A 40 g quadcopter needs a light cover that also holds its ultrasonic head. Datum: midway between the rotors at the guard rings' rims, nose to -y, z up, in mm.
- It stands on two posts at ±18/0, 2.5 wide, tops at z -0.9, with 1.2 × 5 screws whose heads are 2.3 wide. Round each post it also presses down a silicone grommet of the board below, 5 wide, from z -0.6 to -0.9.
- Guard rings 47 wide are centred at ±26.5/±26.5. Its foot must leave their bores open.
- The head looks ahead, 8° upward, through a face centred at 0/-22.5/14. From the front come a flat shield-shaped grille, 16.5 × 19 × 1, foam squeezed to 1.35, a transducer 10 wide and 7 long, and its board, 12.4 × 13.4 × 0.8.
- A board at z -2 below needs cooling air, and its antenna wire rises to z 14.
- Dew. Yearly: 200.

I sinter a shell of PA12 only 0.9 mm thick, since every gram counts; the wings come out nearer 1.4 mm. Beside the front rings, though, the flanks lean outwards, and the same inset would thin them to about 0.65 mm at the foot, where sintered PA12 commonly needs 0.8 mm. So their inside stands about 0.3 mm nearer the middle there, which leaves a little over 0.8 mm. It prints roof down for the smoother skin, and the powder leaves by the open underside.

The foot follows the rings and narrows to about 8 mm between the front two. Above them the body widens for the head, and there it overhangs the front propellers a little, which costs some inflow. Two low wings run between front and rear rings to the side posts. Counterbored bosses leave 1.3 mm under each screw's head.

The face has a 1 mm recess for the grille, with 0.3 mm of play and a ledge behind it. Stacked up, grille, foam and transducer put the board 1 + 1.35 + 7 = 9.35 mm behind the face, and a bulkhead there has a pocket for it. The board passes through the mouth from the front. An arch in the chin, 6 mm wide, lets in cooling air. The flanks carry facets, a rib and a small eave.

The part in build123d (millimetres):

```python
"""Canopy."""

from math import cos, pi, radians, sin
from build123d import *

SINTER_PLAY = 0.3  # on each side of what fits into a sintered piece
POST_RADIUS = 18  # whoop flight board pattern, 25.5 square, set crosswise
POST_TOP = -0.9
POSTS = [(POST_RADIUS, 0), (-POST_RADIUS, 0), (0, -POST_RADIUS), (0, POST_RADIUS)]
CANOPY_WALL, CANOPY_EAVE, EAVE_FROM_Y = 0.9, 0.5, -20  # behind the face the roof stands out over the flanks
CANOPY_ROWS = [  # y, half width at the foot, half width and z at the hip, the same at the shoulder, z of the crown
    (-26, 3.8, 8.5, 11, 9.7, 18.2, 24.1),
    (-22, 4.1, 8.8, 11.5, 9.8, 18, 24),
    (-18, 5.2, 9.7, 12, 9.8, 17.2, 23.3),
    (-14, 7, 10.4, 8.5, 9.4, 15.8, 22.1),
    (-10, 9.4, 10.5, 4, 8.7, 14.3, 20.4),
    (-5, 9.2, 8.4, 4, 7.6, 12.8, 18),
    (0, 9.4, 8.4, 5, 6.8, 11.4, 15.6),
    (6, 9.2, 7.6, 4.2, 5.8, 9.7, 12.9),
    (12, 7.4, 5.8, 3.5, 4.8, 8, 10.6),
    (18, 5, 4, 3, 4.2, 6.4, 8.8),
    (24, 3.4, 2.8, 2.6, 3.7, 5.2, 7.4),
]
WING_ROWS = [(4, 15, 8.6), (8, 12.6, 6.8), (13, 8, 3.8), (18, 5.2, 2.2), (23, 3.6, 1.3)]  # x, half width, z of the ridge
WING_BOSS_D, WING_SCREW_SEAT, WING_HOLE, WING_COUNTERBORE = 4.4, 0.4, 1.4, 2.9
FACE_AT, FACE_TILT, FACE_BLEND, CHIN_W, CHIN_H = (0, -22.5, 14), 8, 0.5, 6, 2.9
JOWL_CORNERS, JOWL_PEAK = [(9.2, -19.5, 16.4), (6.4, -2, 10.2), (9.7, -11.5, 3.4)], (11, -15.6, 11.2)  # the facets on each flank
JAW_RIB, JAW_RIB_D = [(8.7, -20.8, 15.4), (7.9, -21, 8.9), (4.3, -21.6, -0.3)], 1.1
GRILLE_OUTLINE = [(0, 8.8), (5.5, 7.6), (8.2, 4), (7.6, -1.4), (5.1, -6.9), (0, -10.1)]  # the left half, on the face
GRILLE_T, GRILLE_LEDGE = 1, 0.7
TRANSDUCER_H = 7
HEAD_GASKET_T = 2
HEAD_SQUEEZE = 0.65
HEAD_BOARD_T = 0.8
HEAD_BOARD_OUTLINE = [(4.6, 6), (6.2, 4), (6.2, -1), (3.3, -7.4)]  # the left half
HEAD_BOARD_DEPTH = GRILLE_T + HEAD_GASKET_T - HEAD_SQUEEZE + TRANSDUCER_H
ON_BASE = (Align.CENTER, Align.CENTER, Align.MIN)
FACE = Plane(FACE_AT, x_dir=(1, 0, 0), z_dir=(0, -cos(radians(FACE_TILT)), sin(radians(FACE_TILT))))


def canopy_form(wall):
    """The canopy's body and its two wings as one solid, its sides and roof drawn in by roughly wall. It reaches below z = 0, and deeper by wall."""
    below = -0.5 - wall
    with BuildPart() as form:
        for y, foot, hip, hip_z, shoulder, shoulder_z, crown in CANOPY_ROWS:
            foot_inset = 1.5 if foot < hip else 1.15  # a flank that leans outwards would be under 0.8 thick at its foot
            foot, hip, shoulder, crown = foot - foot_inset * wall, hip - 1.1 * wall, shoulder - wall, crown - 1.1 * wall
            eave = shoulder - CANOPY_EAVE * (y > EAVE_FROM_Y) - 0.05
            flank = [(shoulder, shoulder_z), (eave, shoulder_z - 1.2), (hip, hip_z), (foot, below)]
            with BuildSketch(Plane.XZ.offset(-min(y, CANOPY_ROWS[-1][0] - wall))):
                with BuildLine():
                    Spline([(shoulder * cos(k * pi / 6), shoulder_z + (crown - shoulder_z) * sin(k * pi / 6)) for k in range(7)])
                    Polyline(*[(-x, z) for x, z in flank], *flank[::-1])
                make_face()
        loft()
        for side in (1, -1):
            for x, half, ridge in WING_ROWS[:-1] if wall else WING_ROWS:
                half, ridge = half - 1.2 * wall, ridge - 1.2 * wall
                low = below - 0.2
                flank = (0.6 * half, low + 0.62 * (ridge - low))
                with BuildSketch(Plane.YZ.offset(side * (x - wall))):
                    with BuildLine():
                        Spline((half, low), flank, (0, ridge), (-flank[0], flank[1]), (-half, low))
                        Line((-half, low), (half, low))
                    make_face()
            loft()
    return form.part


def flank_relief():
    """On the left flank: a jowl of three facets, and a rib behind the face."""
    with BuildPart() as relief:
        loft([Face(Wire.make_polygon(JOWL_CORNERS)), Vertex(JOWL_PEAK)])
        with BuildLine() as path:
            Spline(*JAW_RIB)
        with BuildSketch(Plane(path.wire() @ 0, z_dir=path.wire() % 0)):
            Circle(JAW_RIB_D / 2)
        sweep(path=path.wire())
    return relief.part


def grille_outline(grow=0.0):
    """The shield shape of the honeycomb face."""
    half = [Vector(p) + Vector(p).normalized() * grow for p in GRILLE_OUTLINE]
    with BuildSketch() as shield:
        with BuildLine():
            Spline(*half[::-1], *[Vector(-p.X, p.Y) for p in half[1:-1]], periodic=True)
        make_face()
    return shield.sketch


def head_board_outline(grow=0.0):
    with BuildSketch() as outline:
        Polygon(*HEAD_BOARD_OUTLINE[::-1], *[(-u, v) for u, v in HEAD_BOARD_OUTLINE], align=None)
        if grow:
            offset(amount=grow, kind=Kind.INTERSECTION)
    return outline.sketch


seat = HEAD_BOARD_DEPTH + HEAD_BOARD_T
with BuildPart() as room:
    add(canopy_form(CANOPY_WALL))
    split(bisect_by=FACE.offset(-GRILLE_T - CANOPY_WALL), keep=Keep.BOTTOM)
    # a bulkhead stays for the head board
    with BuildSketch(FACE.offset(-HEAD_BOARD_DEPTH)):
        with Locations((0, -3.5)):
            Rectangle(30, 20, align=ON_BASE[1:])
    extrude(amount=-HEAD_BOARD_T - CANOPY_WALL, mode=Mode.SUBTRACT)
    with Locations(*POSTS[:2]):
        Cylinder(WING_BOSS_D / 2 + 0.4, 20, mode=Mode.SUBTRACT)
with BuildPart() as canopy:
    add(canopy_form(0))
    split(bisect_by=FACE, keep=Keep.BOTTOM)
    fillet(canopy.faces().sort_by(Axis.Y)[0].edges().sort_by(Axis.Z)[1:], FACE_BLEND)
    add([flank_relief(), flank_relief().mirror(Plane.YZ)])
    add(room.part, mode=Mode.SUBTRACT)
    split(bisect_by=Plane.XY)
    # the chin's arch lets cooling air in over the flight board
    with BuildSketch(FACE):
        with Locations((0, -FACE_AT[2] / cos(radians(FACE_TILT)))):
            Ellipse(CHIN_W / 2, CHIN_H)
    extrude(amount=-GRILLE_T - CANOPY_WALL - 0.1, mode=Mode.SUBTRACT)
    # the grille's recess, the mouth, the head board's seat and the way through behind it
    for outline, start, depth in ((grille_outline(SINTER_PLAY), 0, GRILLE_T), (grille_outline(-GRILLE_LEDGE), 0, 3),
                                  (head_board_outline(SINTER_PLAY), seat - 2, 2), (head_board_outline(-0.7), seat, 1.2)):
        with BuildSketch(FACE.offset(-start)):
            add(outline)
        extrude(amount=-depth, mode=Mode.SUBTRACT)
    # the wings are screwed to the side posts
    with Locations(*[(x, y, POST_TOP) for x, y in POSTS[:2]]):
        Cylinder(WING_BOSS_D / 2, -POST_TOP, align=ON_BASE)
        Cylinder(WING_HOLE / 2, 8, mode=Mode.SUBTRACT)
    with Locations(*[(x, y, WING_SCREW_SEAT) for x, y in POSTS[:2]]):
        Cylinder(WING_COUNTERBORE / 2, 4, align=ON_BASE, mode=Mode.SUBTRACT)

result = canopy.part
```
